This piece joins a gripper's piston to its two stainless fingers and drives them apart and together. Take the rod's rear end, on the axis, as datum. The rod sits 3 mm deep in a 6 mm piston socket, held by an M3 screw that enters it by 4 mm. It slides 4.5 mm through a 6 mm hole and a rubber seal. With the fingers shut, the hole ends at 15.7 mm in a pocket 24 x 8 mm, and the fingers' backs are at 20.8 mm.

Each finger has a T-slot at 35° to the axis, closing in towards the front. Its outer face is 7.7 mm off axis at the finger's back. The slot is 7.4 mm wide and 1.62 mm deep, behind hooks 1.6 mm thick and 3.5 mm apart. Nothing may reach beyond 25 mm. Loads are 121 N pushing and 103 N pulling, 120 cycles a minute, in grease. We need 2,000 a year.

Rod and driving head can be one piece of C45: the rod turned from bar, the arrowhead milled, then hardened. Hard chrome over the ground faces keeps the rails from galling on stainless fingers and gives the seal a smooth track.

The rod is 5.93 mm before chrome and 5.95 after, for 0.05 mm of play in its hole. Its end is chamfered at 30° to pass the seal, and a 5 mm neck behind the head lets the grinding wheel run out.

The head is 7 mm thick, 0.2 clear of the slot on each side. Each rail is 1.5 mm thick before chrome and 1.52 after, which leaves 0.1 mm of play in the slot. The groove behind it is 3.2 mm wide, twice the hook, so a wheel can reach the rail's inner face. The web between the grooves is 2.5 mm, and its 0.5 mm root radii fit within the 3.5 mm gap between the hooks.

The model, in FreeCAD:

```python
"""Cam."""

import FreeCAD as App
import Part
from FreeCAD import Vector
from math import radians, tan

M3 = (3, 0.5, 2.5)
DRILL_POINT = 140
SINK = 0.25  # countersink at the mouth of a thread
TAP_LEAD = 1.5  # pitches: a form E bottoming tap goes this far past the full thread
CHROME = 0.01  # hard chrome on the cam
WEDGE = 35  # angle of the cam's rails to the bore, flat enough for the rated grip with ordinary grease
ROD_HOLE = 6
ROD_PLAY = 0.05  # once rod and hole are coated
ROD_D, ROD_LEN, ROD_LEAD = ROD_HOLE - ROD_PLAY - 2 * CHROME, 16.4, 0.5
ROD_NECK_D, ROD_NECK = 5, 1
ROD_THREAD, ROD_DRILL = 4.5, 7
CAM_LEN, CAM_TIP_W, CAM_W, CAM_LEAD = 8, 10.4, 19.4, 0.4
CAM_T, CAM_WEB, TRACK_R = 7, 2.5, 0.5  # thickness, what is left between the grooves, and their root radius
RAIL = 1.5  # thickness of a rail, which is ground on both faces
TRACK = 3.2


def point_height(d):
    return d / 2 / tan(radians(DRILL_POINT / 2))


def half_section(*corners):
    """The outline of a turned piece, as (diameter, x)."""
    points = [Vector(x, d / 2, 0) for d, x in corners]
    return Part.Face(Part.makePolygon(points + points[:1]))


def tap_depth(thread, full):
    """How deep the tap's tip goes for a full thread of that length."""
    return full + TAP_LEAD * thread[1]


def tapped(thread, full, depth):
    """A countersunk blind thread along x, with its run-out."""
    d, _, core = thread
    length = tap_depth(thread, full)
    section = half_section((0, 0), (d + 2 * SINK, 0), (d, SINK), (d, length), (core, length), (core, depth), (0, depth + point_height(core)))
    return section.revolve(Vector(0, 0, 0), Vector(1, 0, 0), 360)


def cam_outline():
    """Corners of the arrowhead, anticlockwise."""
    tip = ROD_LEN + CAM_LEN
    half = [(ROD_LEN, CAM_W / 2), (tip - (CAM_W - CAM_TIP_W) / 2 / tan(radians(WEDGE)), CAM_W / 2), (tip, CAM_TIP_W / 2)]
    return [(x, -y) for x, y in half] + half[::-1]


def rod_outline(d=ROD_D):
    return [(d - 2 * ROD_LEAD * tan(radians(30)), 0), (d, ROD_LEAD), (d, ROD_LEN - ROD_NECK), (ROD_NECK_D, ROD_LEN - ROD_NECK), (ROD_NECK_D, ROD_LEN)]


points = [Vector(x, y, -CAM_T / 2) for x, y in cam_outline()]
cam = Part.Face(Part.makePolygon(points + points[:1])).extrude(Vector(0, 0, CAM_T))
# Lead-in for the fingers' slots
cam = cam.makeChamfer(CAM_LEAD, [e for e in cam.Edges if e.BoundBox.ZLength < 0.01])
# A groove behind each rail, in both faces
length = 3 * CAM_LEN
for way in (1, -1):
    y = -way * (RAIL + TRACK / 2) - TRACK / 2
    for z in (CAM_WEB / 2, -CAM_WEB / 2 - CAM_T):
        groove = Part.makeBox(length, TRACK, CAM_T, Vector(-length / 2, y, z))
        groove = groove.makeFillet(TRACK_R, [e for e in groove.Edges if e.BoundBox.XLength > length / 2])
        groove.Placement = App.Placement(Vector(ROD_LEN + CAM_LEN, way * CAM_TIP_W / 2, 0), App.Rotation(Vector(0, 0, 1), -way * WEDGE))
        cam = cam.cut(groove)
# Piston rod, with a run-out for the grinding wheel
rod = half_section((0, 0), *rod_outline(), (0, ROD_LEN)).revolve(Vector(0, 0, 0), Vector(1, 0, 0), 360)
cam = cam.fuse(rod).removeSplitter()
cam = cam.cut(tapped(M3, ROD_THREAD, ROD_DRILL))

result = cam
Part.show(result)
```
